We need the upper plate of a drone's frame, 40 a year. Origin at the centre, x right as seen from the front, y aft, mm.

- Six arm roots below, every 60° from x: two M4 at radius 171, 10 to either side; one M3 at radius 166; and a key's way to a clamp screw at radius 168, 21 anticlockwise. Each root pushes inward with 600 N at full thrust.
- Batteries drop through: 182 by 206, with lifting loops between x = ±33 and ±58 that reach y = ±123.
- Four corner guides need side support: outer faces at x = ±93.9, y = ±105.9, legs 18 long. They are lowered in from above, and 8.4 bosses at their feet must pass at (±95.7, ±107.7).
- M4: deck (±143, ±128), (±160, ±43); tail post (±22, 190 ±20).
- M3: hull (±167, ±100); tray (±42, 193 ±22).
- Four sockets, 11.2 by 22.2, at x = ±10, ±30, y = −172, M3 screws 32 apart.
- Fuse holder, 12 thread, at (52, −160); 22 grommet hole at (0, 146).

The batteries take the middle out of this plate, so what remains is a ring that has to carry the arms' inward push round the hole. Between the roots it is about 50 wide, and at 1.5 mm thick in 7075-T6 the 600 N gives only some 8 MPa away from holes. Buckling decides the thickness: the strip between two roots is 154 long from screw to screw and, held flat at both ends, buckles at 4π² × 72,000 × 14 / 154² = 1,700 N, 2.8 times the push. With ends free to tilt it would bear only a quarter of that, so both M4 at every root must be tight.

The opening does two jobs. Its four corners stand 0.3 off the battery guides, so the guides lean on the plate when the packs push sideways. A 9 mm hole at each corner lets the guide's boss through. At both ends it steps out to y = ±127, which lets the lifting loops and leads pass. At the sides it widens to x = ±132, where nothing needs metal.

The rim bulges at the hull's and deck's screws and draws in between them. An 8 mm hole over each clamp screw lets the key through with the plate in place. It is laser-cut and anodised; all features are cut straight through, so no second set-up is needed.

CAD program (FreeCAD, mm):

```python
"""Ring plate. Its opening holds the battery guides by their corners, and passes the packs' loops and leads."""

import math
import FreeCAD as App
import Part
from FreeCAD import Vector

ARMS = range(6)  # 0 right, then anticlockwise from above
LUG_AT = (143, 128)
SIDE_LUG_AT = (160, 43)
HULL_LUG_AT = (167, 100)
PLATE_T = 1.5
BLOCK_R = 160
BLOCK_T = 22
HEAD_BOLTS = 20
PINCH_R = 168
PINCH_X = 21
PINCH_WAY = 8
BLOCK_MID, SOCKET_SCREW_R, FRAME_HOLE = BLOCK_R + BLOCK_T / 2, 166, 4.2
GROMMET_HOLE = 22
RISER_Y = 146
POST_Y = 190
POST_BOLTS = (22, 20)
PACK, PACK_LOOP = (91, 206, 66), (25, 20, 40)  # two layers of two, which pass the hatch straight; a webbing loop on each end
BAY_X = PACK[0]
BAY_Y = PACK[1] / 2
GUIDE_AT, GUIDE_LEG, GUIDE_WALL, GUIDE_BOSS = (BAY_X + 0.5, BAY_Y + 0.5), 18, 2.4, 4.2  # room for packs that differ by 1
INLET_X, INLET_Y, INLET_SCREWS = [-30, -10, 10, 30], -172, 32
COMPUTER_Y = 193
TRAY_DAMPERS = [(sx * 42, COMPUTER_Y + sy * 22) for sx in (1, -1) for sy in (1, -1)]
FUSE_AT = (52, -160)
FUSE_HOLDER = (12, 15, 10, 24)
CLEAR = {2.5: 2.9, 3: 3.4, 4: 4.5, 5: 5.5, 6: 6.6}


def polar(r, degrees):
    return r * math.cos(math.radians(degrees)), r * math.sin(math.radians(degrees))


def circle_of(r, count, first=0):
    return [polar(r, first + 360 * k / count) for k in range(count)]


def corners(x, y):
    return [(sx * x, sy * y) for sx in (1, -1) for sy in (1, -1)]


HEAD_HOLES, PINCH_WAYS = ([(p.x, p.y) for k in ARMS for at in places for p in [App.Rotation(Vector(0, 0, 1), 60 * k).multVec(Vector(*at, 0))]]
                          for places in ([(BLOCK_MID, s * HEAD_BOLTS / 2) for s in (1, -1)], [(PINCH_R, PINCH_X)]))
DECK_LUGS = corners(*LUG_AT) + corners(*SIDE_LUG_AT)  # on one contour of the deck
POST_SCREWS = [(x, POST_Y + y) for x, y in corners(*POST_BOLTS)]
GUIDE_SCREWS = corners(GUIDE_AT[0] + GUIDE_BOSS, GUIDE_AT[1] + GUIDE_BOSS)
INLET_HOLES = [(x, INLET_Y + s * INLET_SCREWS / 2) for x in INLET_X for s in (1, -1)]


def plate_outline(right_half, radius):
    points = [Vector(x, y, 0) for x, y in [*right_half, *[(-x, y) for x, y in reversed(right_half)]]]
    plate = Part.Face(Part.makePolygon(points + points[:1])).extrude(Vector(0, 0, PLATE_T))
    return plate.makeFillet(radius, [e for e in plate.Edges if e.BoundBox.ZLength > PLATE_T / 2])


x, y = (side + GUIDE_WALL + 0.3 for side in GUIDE_AT)
opening = [(62, BAY_Y + PACK_LOOP[1] + 4), (70, y), (x, y), (x, y - GUIDE_LEG - 8), (132, 24)]
rim = [(184, 32), (163, 69), (175, 103), (148, 136), (119, 145), (66, 175)]
ring = plate_outline([(42, -196), *[(u, -v) for u, v in rim[::-1]], *rim, (48, 222)], 4)
ring = ring.cut(plate_outline([*[(u, -v) for u, v in opening], *opening[::-1]], 3))

inlet = plate_outline([(11.6 / 2, -22.6 / 2), (11.6 / 2, 22.6 / 2)], 1)
cuts = [inlet.translated(Vector(u, INLET_Y, 0)) for u in INLET_X]
for places, d in ((HEAD_HOLES, FRAME_HOLE), (PINCH_WAYS, PINCH_WAY), (DECK_LUGS + POST_SCREWS, CLEAR[4]), (GUIDE_SCREWS, 2 * GUIDE_BOSS + 0.6), ([FUSE_AT], FUSE_HOLDER[0] + 0.2),
                  (circle_of(SOCKET_SCREW_R, 6) + corners(*HULL_LUG_AT) + INLET_HOLES + TRAY_DAMPERS, CLEAR[3]), ([(0, RISER_Y)], GROMMET_HOLE)):
    cuts += [Part.makeCylinder(d / 2, PLATE_T, Vector(u, v, 0)) for u, v in places]

result = ring.cut(cuts)
Part.show(result)
```
